The tilting hand of a robot wrist is driven from one cheek of a fork and needs a support from the other cheek. This part is that support, fixed to the cheek. It has to go in from outside, after the hand is in place. From the floor of a recess in the cheek's outer face, 128 mm across and 14 mm deep, an 80 mm H7 bore runs 65 mm inward. Beyond it, in the hand, an 80 mm shaft seal sits at 74 to 84 mm and a roller bearing of 70 mm bore at 84 to 104 mm. The bearing lets the hand slide along the axis, so only a radial load of 17 kN arrives. The hand swings ±120° in grease; 300 sets are built a year.

Fitting from outside means that every step must be smaller than the one behind it. The part therefore runs from a 124 mm flange to an 80 mm shank and a 70 mm journal.

The journal is 70.02 mm, a tight fit in the bearing's inner ring. The shank is 79.96 mm: it slides into the fork's bore, and its inner end is the running surface for the seal. One diameter does both jobs. A 0.5 mm chamfer at 45° on the shank's leading edge could cut the seal's lip as the shank is pushed through, so that edge has a polished radius of 1 mm. It is no larger because the seal begins level with that edge: the radius takes 1 mm of the 10 mm under the seal, while a long bevel could leave the lip without a track.

The load acts 29 mm beyond the mouth of the bore, so bending there is 17 kN × 29 mm over a solid 80 mm section, or about 10 MPa. The shank has play in the bore, so the flange may have to carry the load alone: over 94 mm, that makes about 32 MPa at its root. Strength is no issue, and boring the part hollow would only add work. It is turned from 42CrMo4, which gives the seal a harder track than mild steel.

The flange is 12 mm thick, lies below the fork's face and takes six M8 screws.

The model, in build123d:

```python
"""Trunnion. z runs outward from its inner end; the floor of the fork's recess lies at z = 104."""

import math
from typing import NamedTuple
from build123d import *

class Holes(NamedTuple):
    """Equal holes at spots of a face, whose normal points out of the metal."""
    face: Plane
    spots: list
    d: float
    depth: float
    pitch: float = 0  # tapped, if given
    through: bool = False
    sink: tuple = ()  # counterbore: diameter, depth, and how far above the face it begins
    reamed: bool = False
    pointed: bool = False  # it ends in the drill's cone


class Seat(NamedTuple):
    """A machined ring between two diameters, from over a face to a depth under it; a groove, if it begins under the face."""
    face: Plane
    d: float
    inner: float
    depth: float = 0
    over: float = 5
    fit: bool = False  # H7, with a lead-in
    spots: tuple = ((0, 0),)


class Flat(NamedTuple):
    """A face that is machined within an outline."""
    face: Plane
    outline: list
    over: float = 5


class Notch(NamedTuple):
    """A V of 90 degrees that runs along x of a face."""
    face: Plane
    length: float = 10
    depth: float = 2


class Turned(NamedTuple):
    """Steps of (diameter, end) along z from 0, outside and inside, and grooves of (mouth diameter, root diameter, from, to)."""
    outside: list
    inside: list = []
    grooves: list = []
    tapers: list = []  # the corners (radius, z) of what a bevel or a relief takes away


X, Y, Z = Vector(1, 0, 0), Vector(0, 1, 0), Vector(0, 0, 1)


def face(origin, out, across=None):
    return Plane(origin, x_dir=across or (Y if abs(Vector(out).X) > 0.99 else X), z_dir=out)


def polar(radius, angle):
    return radius * math.cos(math.radians(angle)), radius * math.sin(math.radians(angle))


def ring(radius, count, start=None):
    return [polar(radius, (180 / count if start is None else start) + k * 360 / count) for k in range(count)]


CLEAR = {3: 3.2, 4: 4.5, 5: 5.5, 6: 6.6, 8: 9, 10: 11, 12: 13.5, 16: 17.5, 20: 22, 24: 25}  # ISO 273
LEAD_IN = 0.5
PLAY, TIGHT = 0.04, 0.02  # clearance of slip fits, interference of housing bores and hubs


def clear(on, spots, thread, depth, sink=()):
    return Holes(on, spots, CLEAR[thread], depth, 0, True, sink)


BEARINGS = {"3204": (20, 47, 20.6), "6204": (20, 47, 14), "6007": (35, 62, 14), "3207": (35, 72, 27), "6307": (35, 80, 21), "5012": (60, 95, 46), "1014": (70, 110, 20),
            "GE70": (70, 105, 49)}
WIDTH = {size: width for size, (_, _, width) in BEARINGS.items()}
TRUNNION = Turned([(70 + TIGHT, WIDTH["1014"]), (80 - PLAY, 104), (124, 116)])
TRUNNION_HOLES = clear(Plane.XY.offset(116), ring(51, 6), 8, 12)
SEAL_ROUND = 1  # radius of the shank's leading edge, polished, as it is pushed through the seal's lip


def outline(corners, radius=0):
    """A sketch through corners, rounded by a radius."""
    turning = sum(a[0] * b[1] - a[1] * b[0] for a, b in zip(corners, [*corners[1:], corners[0]]))
    shape = Face(Wire.make_polygon(corners if turning > 0 else corners[::-1]))
    return shape.fillet_2d(radius, shape.vertices()) if radius else shape


def prism(on, sketch, height):
    return Solid.extrude(on * sketch, on.z_dir * height)


def spun(on, profile, radius=0):
    """A profile of (radius, height) revolved about a face's normal."""
    shape = outline(profile)
    if radius:
        shape = shape.fillet_2d(radius, [v for v in shape.vertices() if v.X > 0])
    return on * Solid.revolve(Plane.XZ * shape, 360, Axis.Z)


def rod(on, d, start, end, at=(0, 0)):
    return Solid.make_cylinder(d / 2, end - start, Plane(on.from_local_coords((*at, start)), on.x_dir, on.z_dir))


def sleeve(on, d, bore, start, end, at=(0, 0)):
    return rod(on, d, start, end, at).cut(rod(on, bore, start, end, at)) if bore else rod(on, d, start, end, at)


def tap_drill(holes):
    return round(holes.d - holes.pitch + 0.01, 1)


def drilled_depth(holes):
    return holes.depth + (0 if holes.through else 2 * holes.pitch)


def lead_in(seat):
    """The height of a seat's mouth over its face, and the width and depth of the chamfer there."""
    width = LEAD_IN * (2 if seat.depth > 12 else 1)
    return 0 if seat.depth else seat.over, width, width * math.sqrt(3)


def swept(cut):
    """What a seat, flat, notch or pattern of holes takes away."""
    if isinstance(cut, Flat):
        return [prism(cut.face, outline(cut.outline, 9), cut.over)]
    if isinstance(cut, Notch):
        mouth = Face(Wire([Edge.make_line((-cut.length / 2, 0), (cut.length / 2, 0))]).offset_2d(cut.depth + 1))
        return [cut.face * Solid.extrude_taper(face((0, 0, 1), -Z) * mouth, -Z * (cut.depth + 0.9), 45)]
    if isinstance(cut, Seat) and not cut.fit:
        return [sleeve(cut.face, cut.d, cut.inner, -cut.depth, cut.over, at) for at in cut.spots]
    if isinstance(cut, Seat):
        (mouth, width, depth), r = lead_in(cut), cut.d / 2
        top = [(r + 1.5 * width, mouth + depth / 2), (cut.inner / 2, mouth + depth / 2)]
        hole = spun(Plane.XY, [(cut.inner / 2, -cut.depth), (r, -cut.depth), (r, mouth - depth), *top])
    else:
        end = cut.depth + cut.through
        steps = [(cut.sink[0] / 2, cut.sink[2]), (cut.sink[0] / 2, -cut.sink[1]), (cut.d / 2, -cut.sink[1])] if cut.sink else [(cut.d / 2, 0.5)]
        steps.append((cut.d / 2, -end))
        if cut.pitch and not cut.through:
            steps += [(tap_drill(cut) / 2, -end), (tap_drill(cut) / 2, -drilled_depth(cut))]
        hole = spun(Plane.XY, [(0, steps[0][1]), *steps, (0, steps[-1][1] - 0.3 * cut.d * cut.pointed)])
    return [cut.face.location * Pos(at) * hole for at in cut.spots]


def machine(cuts):
    """Takes them off the part that is being built."""
    for cut in cuts:
        add(swept(cut), mode=Mode.SUBTRACT)


def stepped(steps, way):
    """The corners (radius, z) of a turned outside (way 1) or bore (way -1), with a lead-in on each outer edge."""
    corners, start = [], 0
    for k, (d, end) in enumerate(steps):
        r = d / 2
        first, last = k == 0 or (d - steps[k - 1][0]) * way > 0, k == len(steps) - 1 or (d - steps[k + 1][0]) * way > 0
        corners += [(r - way * LEAD_IN, start), (r, start + LEAD_IN)] if first else [(r, start)]
        corners += [(r, end - LEAD_IN), (r - way * LEAD_IN, end)] if last else [(r, end)]
        start = end
    return corners


def groove(grooves):
    for mouth, root, start, end in grooves:
        add(sleeve(Plane.XY, *((mouth + 1, root) if mouth > root else (root, mouth - 1)), start, end), mode=Mode.SUBTRACT)


shape = TRUNNION
cuts = [TRUNNION_HOLES]
(_, shoulder), (shank, _), _ = shape.outside
outside, edge = stepped(shape.outside, 1), (shank / 2, shoulder)
outside[3:5] = [edge]  # the shank's leading edge is rounded below, in place of its chamfer

bore = stepped(shape.inside, -1) if shape.inside else [(0, 0), (0, shape.outside[-1][1])]
with BuildPart() as piece:
    with BuildSketch(Plane.XZ) as profile:
        Polygon(*outside, *bore[::-1], align=None)
        fillet([v for v in profile.vertices() if (Vector(v) - Vector(edge)).length < 1e-3], SEAL_ROUND)
    revolve(axis=Axis.Z)
    groove(shape.grooves)
    for corners in shape.tapers:
        add(spun(Plane.XY, corners), mode=Mode.SUBTRACT)
    machine(cuts)

result = piece.part
```
